A flat spring blade in a prosthetic foot is pulled up at its free end by a link. This fitting joins the two.

Datum: the blade's end edge, on its top face, mid-width; x forward, z up.

- Blade: 36 wide, 6 thick. Four 5.5 holes at x = 7 and 21, y = ±9. M5 screws come up from below.
- Link pin: 12 diameter, across the blade, at x = 9, z = 17.5. It is shouldered down to 10 at its left end, and is drawn tight against that side by a screw.
- Link eye: 10.5 radius, 24.6 wide over its bush flanges.
- The link leans back from the blade's normal by 3 to 15° as it works.
- Pull: 4.1 kN at each stride, 5.1 kN at the end of travel. Push: about 1.3 kN.
- A soft heel cover curves in close behind both corners.
- Sweat, rain, −15 to 50 °C.
- 400 a year.

The link needs an ear on each side and the blade a flat foot, which makes a clevis. I mill it from 7075-T6, profile and pin bore from the side, channel and threads from above, and anodise it against sweat.

The channel is 24.8 mm wide, which leaves 0.1 mm beside each flange. Its floor is 6 mm thick: enough for M5 threads right through, and still 1 mm clear of the link's eye. The ears are 5.6 mm thick and 11 mm in radius. At 5.1 kN each takes 2.55 kN on about 54 mm² beside the bore, or 47 MPa.

The foot covers both screw rows. The line of the pull crosses the blade about 10 to 14 mm from its end, between the rows at 7 and 21, so it doesn't prise the fitting off. One ear is bored 12 and the other 10, which gives the pin's shoulder its seat. A 1.5 mm bevel on the outer edges keeps the corners off the heel cover.

The part in build123d (millimetres):

```python
"""Blade end fitting. The brief's datum lies at x = -56, z = -42 here."""

import math
from build123d import *

LOWER_PIN = (-47, -24.5)
LINK_BUSH = (12, 14, 12, 20)
BUSH_FLANGE = 1
END_PLAY = 0.1
LEAD = 0.4
LINK_EYE_W = 22.6
PIN_STEP = 2
FORK_OUT = 18
EAR_IN = LINK_EYE_W / 2 + BUSH_FLANGE + END_PLAY
BLADE_TIP_T = 6
BLADE_UNDER = -48
BLADE_END = -56
EAR_R, FITTING_T, FITTING_FRONT, FITTING_EDGE = 11, 6, -28, 1.5  # the bevel keeps its ears off the heel cover
FITTING_SCREWS = [(x, y) for x in (-49, -35) for y in (-9, 9)]
BLADE_OVER = BLADE_UNDER + BLADE_TIP_T
LOW = (Align.CENTER, Align.CENTER, Align.MIN)


def belt(circles):
    """The outline that a belt takes round circles (x, y, r), anticlockwise; r < 0 bends it the other way, 0 is a corner."""
    runs = []
    for (ax, ay, ar), (bx, by, br) in zip(circles, [*circles[1:], circles[0]]):
        heading = math.atan2(by - ay, bx - ax) + math.asin((ar - br) / math.hypot(bx - ax, by - ay))
        right = Vector(math.sin(heading), -math.cos(heading))
        runs.append((Vector(ax, ay) + right * ar, Vector(bx, by) + right * br))
    edges = []
    for (a, b), (c, _) in zip(runs, [*runs[1:], runs[0]]):
        edges.append(Edge.make_line(a, b))
        if (c - b).length > 1e-6:
            edges.append(Edge.make_tangent_arc(b, b - a, c))
    return Face(Wire(edges))


def turned(points):
    """A round body through points (diameter, z)."""
    corners = [(0, 0, points[0][1]), *((d / 2, 0, z) for d, z in points), (0, 0, points[-1][1])]
    return Solid.revolve(Face(Wire.make_polygon(corners)), 360, Axis.Z)


def pin_bore(d, half):
    """The seat of a pin through two cheeks, from z = half down; the far cheek takes its step."""
    return turned([(d + 2 * LEAD, half), (d, half - LEAD), (d, 0), (d - PIN_STEP, 0), (d - PIN_STEP, -half)])


def side_edges(body):
    """The outline's edges on both faces of a body that was drawn across the middle plane."""
    return body.edges().filter_by(lambda e: abs(e.center().Y) > 1)


def facing(x, y, z, way):
    """A place whose z points along y (way = 1) or against it (-1)."""
    return Pos(x, y, z) * Rot(-90 * way, 0, 0)


def fitting_outline():
    """Side of the end fitting: a clevis that stands on the blade's end."""
    return belt([(*LOWER_PIN, EAR_R), (BLADE_END + 1, BLADE_OVER + 2, 2), (FITTING_FRONT - 2, BLADE_OVER + 2, 2),
                 (FITTING_FRONT - 3, BLADE_OVER + FITTING_T - 2, 3)])


with BuildPart() as fitting:
    extrude(Plane.XZ * fitting_outline(), FORK_OUT, both=True)
    chamfer(side_edges(fitting), FITTING_EDGE)
    with Locations((LOWER_PIN[0], 0, BLADE_OVER + FITTING_T)):
        Box(50, 2 * EAR_IN, 40, align=LOW, mode=Mode.SUBTRACT)
    with Locations(facing(LOWER_PIN[0], 0, LOWER_PIN[1], -1)):
        add(pin_bore(LINK_BUSH[0], FORK_OUT), mode=Mode.SUBTRACT)
    with Locations(*[(x, y, BLADE_OVER) for x, y in FITTING_SCREWS]):
        Cylinder(2.5, FITTING_T, align=LOW, mode=Mode.SUBTRACT)  # M5

result = fitting.part
```
